An optical encoder on the back of a servo motor needs a body that holds its bearings, lamp and board. Zero is the bracket's pad face, rearward positive, in mm; angles run anticlockwise as seen from the front. The bracket has a 46 mm bore, 4 deep, and M3 threads at radius 28, at 0, 120 and 230°. Two 16 x 5 mm bearings lie at 2.5 to 7.5 and 9.5 to 14.5, with a spring between them. A coupling hub of 19.6 mm turns in front of 0.5. A 39 mm code disc has its rear face at 18. The board carries a sensor 0.9 high that must stand 0.3 off that face. The lamp, a can with a 5.5 mm rim, sits at radius 17.5 and 0°, its rim at 9, shining rearward; its two wires run from its front back to the board. Base and board must each fit only one way round. A rim on the bracket leaves 65.4 mm diameter as far as 5, and the cover 70 mm behind it. It gets as hot as 100 °C; output is 12,000 a year.

The reading gap rules this part. It depends on the distance from the bearing seat to the board, so the three board posts are faced in the same chucking in which the seat is bored. Their tops lie at 19.2 mm: disc face, 0.3 mm gap and 0.9 mm sensor.

The body is a pressure die casting in A380, a flange 64 mm across and 4.5 mm thick with a hub, posts and a lamp boss standing on it. The hub is 22 mm across, with 3 mm of wall round a 16.02 mm seat. A 13 mm lip at its front stops the outer ring.

A 45.96 mm pilot, 3 mm long, centres the base in the bracket. Inside it a 40 mm recess clears the coupling and gives the lamp's wires room to turn back through their own hole.

Posts stand at radius 24.5, clear of the disc, at 60, 180 and 290°. Like the M3 holes, they are unevenly spaced, so nothing goes on wrongly turned.

The part in FreeCAD (millimetres):

```python
"""Encoder base. Here z runs forward, and the bracket's pad face lies at z = -117 (PAD_Z)."""

import math
import FreeCAD as App
import Part
from FreeCAD import Vector

STOCK = 0.6
DRAFT = 1
LEAD, BLEND_R = 0.5, 0.8  # lead-in chamfers; inside corners of castings
PITCH = {2.5: 0.45, 3: 0.5, 4: 0.7, 5: 0.8}
CLEAR = {2.5: 2.9, 3: 3.4, 4: 4.5, 5: 5.5}
SPIGOT_PLAY = 0.04
PAD_Z = -117
BEARING_GRIP = 0.01
SMALL_BEARING = (8, 16, 5, 10.6)
SMALL_BEARING_Z = -119.5
WAVE_H = 2
BASE_D, BASE_Z, BASE_PILOT_D, BASE_PILOT_L, BASE_RECESS_D, BASE_RECESS_Z = 64, -121.5, 46, 3, 40, -118.3
BASE_HUB_D, BASE_LIP_D, BASE_SCREW_R = 22, 13, 28
BASE_ANGLES, POST_ANGLES = (0, 120, 230), (60, 180, 290)  # uneven, so that base and board each fit one way only
BASE_HUB_Z = SMALL_BEARING_Z - 2 * SMALL_BEARING[2] - WAVE_H
TABLE_Z = -134
DISC_T = 1
TRACK_R = 17.5
READ_GAP = 0.3
SENSOR_H = 0.9
POST_D, POST_R, POST_Z = 6, 24.5, TABLE_Z - DISC_T - READ_GAP - SENSOR_H
LAMP_Z = -126
LAMP_SEAT_D = 5.6
LAMP_SEAT_DEPTH = 1.5
LAMP_HOLE_D = 4.5
WIRE_HOLE_R = 16
WIRE_HOLE_ANGLE = -35


def polar(r, angle):
    return r * math.cos(math.radians(angle)), r * math.sin(math.radians(angle))


BASE_HOLES = [polar(BASE_SCREW_R, a) for a in BASE_ANGLES]
POST_HOLES = [polar(POST_R, a) for a in POST_ANGLES]
LAMP_HOLE, WIRE_HOLE = (TRACK_R, 0), polar(WIRE_HOLE_R, WIRE_HOLE_ANGLE)
POST_TAP = (2.5, 6, 8)
BASE_PILOT_R = (BASE_PILOT_D - SPIGOT_PLAY) / 2
BASE_PILOT = [(BASE_PILOT_R - LEAD, PAD_Z + BASE_PILOT_L), (BASE_PILOT_R, PAD_Z + BASE_PILOT_L - LEAD), (BASE_PILOT_R, PAD_Z), (BASE_D / 2 + 1, PAD_Z)]
SMALL_SEAT_R = SMALL_BEARING[1] / 2 + BEARING_GRIP
BASE_SEAT = [(SMALL_SEAT_R + 0.3, BASE_HUB_Z), (SMALL_SEAT_R, BASE_HUB_Z + 0.3), (SMALL_SEAT_R, SMALL_BEARING_Z), (BASE_LIP_D / 2, SMALL_BEARING_Z), (BASE_LIP_D / 2, BASE_RECESS_Z + 0.5)]


def section(points):
    """A half section through the axis from corners (r, z) or (r, z, radius)."""
    corners = [Vector(p[0], 0, p[1]) for p in points]
    bends = []  # where each corner begins, its middle and where it ends
    for i, p in enumerate(points):
        corner = corners[i]
        if len(p) == 2:
            bends.append((corner, None, corner))
            continue
        radius = p[2]
        u = (corners[i - 1] - corner).normalize()
        v = (corners[(i + 1) % len(corners)] - corner).normalize()
        half = u.getAngle(v) / 2
        setback = radius / math.tan(half)
        middle = corner + (u + v).normalize() * (radius / math.sin(half) - radius)
        bends.append((corner + u * setback, middle, corner + v * setback))
    edges = []
    for i, (start, middle, end) in enumerate(bends):
        edges.append(Part.LineSegment(bends[i - 1][2], start).toShape())
        if middle is not None:
            edges.append(Part.Arc(start, middle, end).toShape())
    return Part.Face(Part.Wire(edges))


def turned(face):
    return face.revolve(Vector(0, 0, 0), Vector(0, 0, 1), 360)


def outside_cut(contour, way):
    """What the lathe takes off outside a contour that is approached from the side way."""
    z = contour[0][1] + 2 * way
    return turned(section([(contour[0][0], z), *contour, (contour[-1][0], z)]))


def inside_cut(contour, way):
    """What the lathe takes out of a bore that is approached from the side way."""
    z = contour[0][1] + 2 * way
    return turned(section([(0, z), (contour[0][0], z), *contour, (0, contour[-1][1])]))


def tapped(size, thread, depth):
    """A tapped hole below z = 0: the thread at its major diameter, then the tap drill."""
    r = (size - PITCH[size]) / 2
    return turned(section([(0, 0), (size / 2, 0), (size / 2, -thread), (r, -thread), (r, -depth), (0, -depth - 0.6 * r)]))


def boss(x, y, r, end_z, taper):
    """A drafted boss on the rear face of the base, r at its root."""
    length = BASE_Z - end_z
    return Part.makeCone(r, r - length * math.tan(math.radians(taper)), length, Vector(x, y, BASE_Z), Vector(0, 0, -1))


def base_casting():
    face_z, tip_z = PAD_Z + STOCK, PAD_Z + BASE_PILOT_L
    pilot, recess, seat, hub = BASE_PILOT_R + STOCK, BASE_RECESS_D / 2, SMALL_SEAT_R - STOCK, BASE_HUB_D / 2
    body = turned(section([(BASE_LIP_D / 2 - STOCK, BASE_RECESS_Z), (recess, BASE_RECESS_Z, 1), (recess + 0.35, tip_z), (pilot - 0.15, tip_z), (pilot, face_z), (BASE_D / 2, face_z),
                           (BASE_D / 2 - 0.2, BASE_Z), (hub + 0.3, BASE_Z, BLEND_R), (hub, BASE_HUB_Z), (seat + 0.3, BASE_HUB_Z), (seat - 0.25, SMALL_BEARING_Z - STOCK),
                           (BASE_LIP_D / 2 - STOCK + 0.15, SMALL_BEARING_Z - STOCK)]))
    bosses = [boss(x, y, POST_D / 2 + 0.4, POST_Z - STOCK, 1.5 * DRAFT) for x, y in POST_HOLES]
    bosses.append(boss(TRACK_R - 1.5, 0, 6.5, LAMP_Z - LAMP_SEAT_DEPTH, 3))
    return body.multiFuse(bosses).removeSplitter()


base = base_casting()
base = base.cut(outside_cut(BASE_PILOT, 1))
base = base.cut(inside_cut(BASE_SEAT, -1))
# the posts are faced with the bearing seat, and so set the reading gap
base = base.cut(Part.makeCylinder(BASE_D / 2, 2 * STOCK, Vector(0, 0, POST_Z - 2 * STOCK)))
for x, y in [*BASE_HOLES, WIRE_HOLE]:
    base = base.cut(Part.makeCylinder(CLEAR[3] / 2, PAD_Z - BASE_Z + 2, Vector(x, y, BASE_Z - 1)))
lamp_seat = Vector(*LAMP_HOLE, LAMP_Z - LAMP_SEAT_DEPTH)
base = base.cut(Part.makeCylinder(LAMP_SEAT_D / 2, LAMP_SEAT_DEPTH, lamp_seat))
base = base.cut(Part.makeCylinder(LAMP_HOLE_D / 2, PAD_Z - lamp_seat.z, lamp_seat))
hole = tapped(*POST_TAP).rotated(Vector(0, 0, 0), Vector(1, 0, 0), 180)
for x, y in POST_HOLES:
    base = base.cut(hole.translated(Vector(x, y, POST_Z)))

result = base.removeSplitter()
Part.show(result)
```
